Close the service opening in the underside of a robot's base. Coolant collects on the pedestal below, and the base must stay tight under a metre of water.

Seen from the base's turning axis, x forward:
- The opening is a 146 mm circle with a bay 70 mm wide that reaches back to x = −122.
- Sixteen M4 threads surround it. Ten lie on a 160 mm circle, every 30° from −135° to +135°. The others are at (−80, ±40.5), (−112, ±40.5) and (−129, ±19).
- The sealing face lies 8 mm above the pedestal, in a recess 180 mm round with a channel 94 mm wide running to the back. Nothing may touch the pedestal.
- A rubber gasket, 0.8 mm thick when squeezed, goes between.

The part comes off for work on the motor inside. We make 3,000 robots a year.

Height is the tight limit. Of the 8 mm, the gasket takes 0.8 and the heads of M4 button screws 2.2. A 4 mm plate leaves 1 mm above the pedestal.

A metre of water presses with 10 kPa on about 0.02 m², or 200 N. It pushes the plate up against the gasket, so the screws don't carry it; the thickness serves to keep the gasket evenly squeezed between them, where they are up to 41 mm apart.

The plate is aluminium 5052, which stands wet floors without paint. It is flat with plain 4.5 mm holes, so it is laser cut and tumbled.

Its outline follows the opening 14 mm further out: 174 mm across the round part, and back to x = −136. The bay is 93 mm wide, just inside the 94 mm channel. At least 3.7 mm of metal remains outside every hole.

CAD program (build123d, mm):

```python
"""Bottom plate."""

import math
from build123d import *

FRONT, BACK, LEFT, RIGHT, UP, DOWN = (Vector(v) for v in ((1, 0, 0), (-1, 0, 0), (0, 1, 0), (0, -1, 0), (0, 0, 1), (0, 0, -1)))
CLEARANCE = {2.5: 2.9, 3: 3.4, 4: 4.5, 5: 5.5, 6: 6.6, 8: 9}


def plane(origin, out):
    """The face at origin that looks along out."""
    return Plane(origin, x_dir=LEFT if abs(out.X) > 0.5 else FRONT, z_dir=out)


def ring(centre, out, circle, count, start=None, steps=None):
    """Points of a screw ring; it straddles the face's x axis unless start gives the first angle."""
    turns = [math.radians((180 / count if start is None else start) + 360 * k / (steps or count)) for k in range(count)]
    return [plane(centre, out).from_local_coords((circle / 2 * math.cos(a), circle / 2 * math.sin(a))) for a in turns]


RELIEF_W = 94
RELIEF_H = 8
HATCH_D, HATCH_HALF, HATCH_X = 146, 35, -122  # opening in the underside
BOTTOM_T = 4
BOTTOM_SCREWS = (ring((0, 0, RELIEF_H), UP, HATCH_D + 14, 10, start=-135, steps=12)
                 + [Vector(x, side * y, RELIEF_H) for x, y in ((-80, HATCH_HALF + 5.5), (-112, HATCH_HALF + 5.5), (HATCH_X - 7, 19)) for side in (-1, 1)])


def hatch_outline(grow):
    with BuildSketch() as sketch:
        Circle(HATCH_D / 2 + grow)
        with Locations(((HATCH_X - grow) / 2, 0)):
            RectangleRounded(grow - HATCH_X, 2 * min(HATCH_HALF + grow, RELIEF_W / 2 - 0.5), 8)
        fillet(sketch.vertices().filter_by(lambda v: abs(math.hypot(v.X, v.Y) - HATCH_D / 2 - grow) < 0.01 and v.X < 0), 8)
    return sketch.sketch


BOTTOM_RIM = 14
thickness = BOTTOM_T
inside = None

with BuildPart() as sheet:
    with BuildSketch():
        add(hatch_outline(BOTTOM_RIM))
        if inside:
            add(inside, mode=Mode.SUBTRACT)
        with Locations(*[(p.X, p.Y) for p in BOTTOM_SCREWS]):
            Circle(CLEARANCE[4] / 2, mode=Mode.SUBTRACT)
    extrude(amount=thickness)

result = sheet.part
```
